- The moving part of a self-sealing helium port. It shuts by spring and gas, and a hose's stem pushes it open by 4.5 mm.
- Datum: the middle of its front face when shut; distances run backward.
- Seat: a steel 60° cone, 11 mm wide at 1.3 mm and opening to an 18 mm chamber. An 11 mm throat lies in front.
- A bonded rubber ring on the poppet seals at 13 mm diameter; then metal must stop on metal.
- Guide: bore 4.2 mm, from 16.8 to 20 mm. Its front end stops the poppet after 5 mm.
- Spring: 9.5 mm outside, 7.5 mm inside, 17 N, from 18.5 mm forward; 13.5 mm long when shut.
- Retaining clip: DIN 6799, 3.2 mm, 0.6 mm thick, 0.5 mm behind the guide.
- Up to 28 bar behind it.
- 6,000 a year.

Everything on this piece must run true to one axis, so it is turned, from brass C360, which slides well on the steel guide.

The head is 14 mm across and 5 mm long, which gives the spring its 13.5 mm. A 10.7 mm nose enters the throat. Behind it the cone touches the seat between 11 and 11.5 mm. Gas at 28 bar pushes with 370 N and the spring adds 17; on the 8.8 mm² of that ring, seen from the front, this is 44 MPa, which brass bears.

The rubber's groove has a 10 mm floor and is 2.3 mm wide, with walls at both ends to bond to.

A 6.8 mm shank runs inside the spring and ends 11.8 mm from the front, so it meets the guide after 5 mm. The 4.05 mm stem carries the clip's groove and ends at 23 mm.

The model, in build123d:

```python
"""Poppet. The origin is the middle of the nose's front face and Z points forward, so all that lies behind it has negative Z.

The shank's end stops on the guide's front end.
"""

from math import radians, tan
from build123d import *

BODY_L = 32
EDGE = 0.3
JOINT_L = 11.5
THROAT_D = 11
THROAT_L = 1.8
SEAT_ANGLE = 30  # from the axis
SEAL_ROOT_D = 10
SEAL_LIP_D = 11.5  # ahead of this the poppet's cone stops on the seat, metal on metal
SEAL_L = 2.3
STROKE = 5
GUIDE_T = 1.5
GUIDE_BORE = 4.2
COLLAR_H = 1.7
STEM_D = GUIDE_BORE - 0.15
POPPET_Z = BODY_L - 0.5  # the poppet's front face, from the port body's back; 0.5 inside the body's front, so that a cap screwed on there can't lift it
POPPET_L = 23
POPPET_NOSE_D = THROAT_D - 0.3
POPPET_HEAD_D = 14
POPPET_HEAD_L = 5
POPPET_SHANK_D = 6.8
SPRING_Z = JOINT_L + GUIDE_T
SPRING_L = POPPET_Z - POPPET_HEAD_L - SPRING_Z
POPPET_SHANK_L = SPRING_L - COLLAR_H - STROKE
CLIP_BORE = 3.2
CLIP_T = 0.6
CLIP_GROOVE_W = CLIP_T + 0.05
CLIP_PLAY = 0.5  # behind the guide, so that the poppet always reaches its seat
CLIP_Z = JOINT_L - CLIP_PLAY - CLIP_T


def seat_z(d):
    """Where the body's valve seat has the diameter d."""
    return BODY_L - THROAT_L - (d - THROAT_D) / 2 / tan(radians(SEAT_ANGLE))


def cone_z(d):
    """Where the poppet's cone has the diameter d."""
    return seat_z(d) - POPPET_Z


SEAL_Z = cone_z(SEAL_LIP_D) - SEAL_L

nose, head, shank, stem = (d / 2 for d in (POPPET_NOSE_D, POPPET_HEAD_D, POPPET_SHANK_D, STEM_D))
stop = POPPET_HEAD_L + POPPET_SHANK_L
with BuildPart() as poppet:
    with BuildSketch(Plane.XZ):
        Polygon((0, -POPPET_L), (stem - EDGE, -POPPET_L), (stem, EDGE - POPPET_L), (stem, -stop), (shank, -stop),
                (shank, -POPPET_HEAD_L), (head, -POPPET_HEAD_L), (head, cone_z(POPPET_HEAD_D)),
                (nose, cone_z(POPPET_NOSE_D)), (nose, -EDGE), (nose - EDGE, 0), (0, 0), align=None)
        with Locations((SEAL_ROOT_D / 2, SEAL_Z)):
            Rectangle(head, SEAL_L, align=Align.MIN, mode=Mode.SUBTRACT)
        with Locations((CLIP_BORE / 2, CLIP_Z - POPPET_Z)):
            Rectangle(stem, CLIP_GROOVE_W, align=Align.MIN, mode=Mode.SUBTRACT)
    revolve()

result = poppet.part
```
